- The hard inside of a free-running roller on a mecanum wheel. A soft tread is moulded over it.
- Pin: steel, 2 mm, fixed in the wheel; the roller turns on it.
- The roller runs between two flat faces 31.6 mm apart.
- Running outline of the finished roller: 15 mm across in the middle, with an arc of 80.5 mm radius along its length. Only the soft tread may touch the floor; it needs at least 4 mm of thickness in the middle and 27 mm of length.
- Load: 4 N in driving; in a hard fall up to 350 N, spread along the tread.
- Dust and damp.
- 2.4 million a year.

I make it a bobbin: a 6.4 mm spindle between two end flanges. The spindle leaves 4.3 mm for the soft tread, and the flanges, 1.8 mm thick, lock the tread lengthwise and leave it 27.6 mm. The flanges lie 0.5 mm below the running arc at their inner edges, 11.6 mm across, and about 0.75 mm below it at their outer edges, which are 10.4 mm across and rounded. Flush with the tread, at 12.6 mm across, the hard inner edges would touch the floor as soon as the tread gives under load. In driving it gives most at its ends, where it is 3.1 mm thick: 4 N on about 22 mm² is 0.18 MPa on average and twice that at the peak, so a tread of 60 Shore A (about 3.6 MPa) gives 3.1 x 0.36 / 3.6 = 0.31 mm, and the flanges stay clear. A hard fall can still press it down to them.

The core is 31.2 mm long, which gives 0.4 mm of end play. Its 2.2 mm bore runs freely on the pin.

ABS is cheap, and at 2.4 million a year the shape must come from a simple multi-cavity mould: it parts along the axis, and two slides form the ends and the bore.

In a hard fall, 350 x 31.2 / 8 = 1,365 N mm on 25 mm³ gives about 54 MPa. That is more than ABS bears alone, so the pin has to share the load. This is a weak spot to be tested.

CAD program (FreeCAD, mm):

```python
"""Roller core. Its hard ends lie inside the rolling circle, so that only the soft tread touches the floor."""

import math
import FreeCAD as App
import Part
from FreeCAD import Vector

PIN_D = 2.0
RUN = 0.2
WHEEL_R = 44
ROLLER_R = 7.5
ROLLER_SKEW = 45
ROLLER_HALF = 15.6
RIM_DROP = 0.5  # from the running arc down to the hard rims: room for the tread to give
ROLLER_CIRCLE = WHEEL_R - ROLLER_R
ROLLER_CROWN = ROLLER_R + ROLLER_CIRCLE / math.sin(math.radians(ROLLER_SKEW)) ** 2  # a barrel with this outline rolls on the wheel's circle
ROLLER_END_R, ROLLER_RIM, ROLLER_CORE_R = ROLLER_R - ROLLER_CROWN + math.sqrt(ROLLER_CROWN ** 2 - ROLLER_HALF ** 2), 1.8, 3.2


def barrel_line(drop, half):
    """The roller's outline, which follows the wheel's rolling circle."""
    return [Vector(ROLLER_R - drop - ROLLER_CROWN + math.sqrt(ROLLER_CROWN ** 2 - s * s), 0, s) for s in (-half, 0, half)]


neck, bore = ROLLER_HALF - ROLLER_RIM, (PIN_D + RUN) / 2
half = [
    Vector(bore + 0.04, 0, ROLLER_HALF),
    Vector(ROLLER_END_R - RIM_DROP - 0.25, 0, ROLLER_HALF),
    barrel_line(RIM_DROP, neck)[-1],
    Vector(ROLLER_CORE_R, 0, neck - 0.2),
]
points = [*half, *[Vector(p.x, 0, -p.z) for p in half[::-1]], Vector(bore, 0, 0)]
profile = Part.Face(Part.makePolygon(points + points[:1]))
core = profile.revolve(Vector(0, 0, 0), Vector(0, 0, 1), 360)

end_edges = [
    e for e in core.Edges
    if isinstance(e.Curve, Part.Circle)
    and e.Curve.Radius > ROLLER_CORE_R
    and abs(abs(e.Curve.Center.z) - ROLLER_HALF) < 1e-4
]
core = core.makeFillet(1.2, end_edges)

result = core
Part.show(result)
```
